When a crate gripper opens, a sprung disc pushes the crate off the pad. This part slides inside the pad's shaft and links spring and disc.

- Pad: 10 mm plate with a 9.5 mm hole. From the back, an 18 mm recess, 3 deep, leaves 7 mm round the hole.
- Shaft: 12 mm bore behind the pad, ending 57 mm behind the pad's back.
- Disc: 3 mm thick, countersunk for an M4 x 8 screw. With a crate gripped, its back stands 1 mm off the pad's face; it must travel 11 mm further and stop there.
- Spring: 11 mm outside diameter, 52 mm free, 3.7 N/mm. Wanted push: 35 to 90 N.
- The disc is screwed on last, from the crate side, and nothing else can be reached to hold this part.
- One stroke per crate, 500,000 in all, with wet and dirt. Ten a year.

Water and dirt get in through the pad's hole, so the piston is stainless steel. Grade 303 turns easily, and at ten a year it is simply turned from bar.

It has two diameters. The 9 mm stem passes through the pad, and the 11.9 mm body slides in the shaft's bore. The shoulder between them is the stop. The stem's length follows from that: 1 mm of gap, 7 mm of pad and 11 mm of travel make 19 mm.

The body is 18 mm long, one and a half times its diameter, so it does not tilt and jam. With a crate gripped it leaves the spring 31 mm, which gives 78 N; fully out the push is 37 N.

The stem's end is tapped M4, with the hole 7.5 mm deep. A 2.5 mm cross hole lies 10 mm from that end. With the piston out it stands just in front of the pad, and a pin through it holds the piston while the disc is screwed on.

The part in build123d (millimetres):

```python
"""Ejector piston. Its shoulder stops on the pad; a pin in the cross hole holds it while the disc is screwed on.

The stem's end, which carries the disc, lies on z = 0, and z points to the spring.
"""

from build123d import *

UP = (0, 0, 1)
DOWN = (0, 0, -1)
RIGHT = (1, 0, 0)
REAR = (0, 1, 0)
BELOW = (Align.CENTER, Align.CENTER, Align.MAX)
LEAD = 0.5  # lead-in chamfer
RUBBER_T = 4
DRIVE_T = 10
PAD_PILOT_DEEP = 3
EJECTOR_T = 3
EJECTOR_TRAVEL = 11
EJECTOR_IN = RUBBER_T - EJECTOR_T
EJECTOR_BORE = 12
PISTON_PLAY = 0.1
PISTON_L = 18
STEM_D = 9
STEM_THREAD = 7.5
TOMMY_D = 2.5
TOMMY_AT = 10
STEM_L = EJECTOR_IN + DRIVE_T - PAD_PILOT_DEEP + EJECTOR_TRAVEL


def at(x, y, z, axis=UP, side=None):
    """A place whose z points along axis and whose x points to side."""
    return Location(Plane((x, y, z), side or (REAR if abs(axis[0]) == 1 else RIGHT), axis))


TOMMY_HOLE = at(STEM_D / 2, 0, TOMMY_AT, RIGHT)


def bores(places, d, deep):
    """Round holes of a given depth in the open part; each place's z points out of the metal."""
    with Locations(*places):
        Cylinder(d / 2, deep, align=BELOW, mode=Mode.SUBTRACT)


def turned(profile):
    """A round piece from its half section, as (radius, z)."""
    with BuildPart() as piece:
        with BuildSketch(Plane.XZ):
            Polygon(*profile, align=None)
        revolve(axis=Axis.Z)
    return piece.part


def ejector_piston_outside():
    stem, r, end = STEM_D / 2, (EJECTOR_BORE - PISTON_PLAY) / 2, STEM_L + PISTON_L
    return [(stem - LEAD, 0), (stem, LEAD), (stem, STEM_L), (r, STEM_L), (r, end - LEAD), (r - LEAD, end)]


with BuildPart() as piston:
    add(turned([(0, 0), *ejector_piston_outside(), (0, STEM_L + PISTON_L)]))
    bores([at(0, 0, 0, DOWN)], 4, STEM_THREAD)
    bores([TOMMY_HOLE], TOMMY_D, STEM_D)

result = piston.part
```
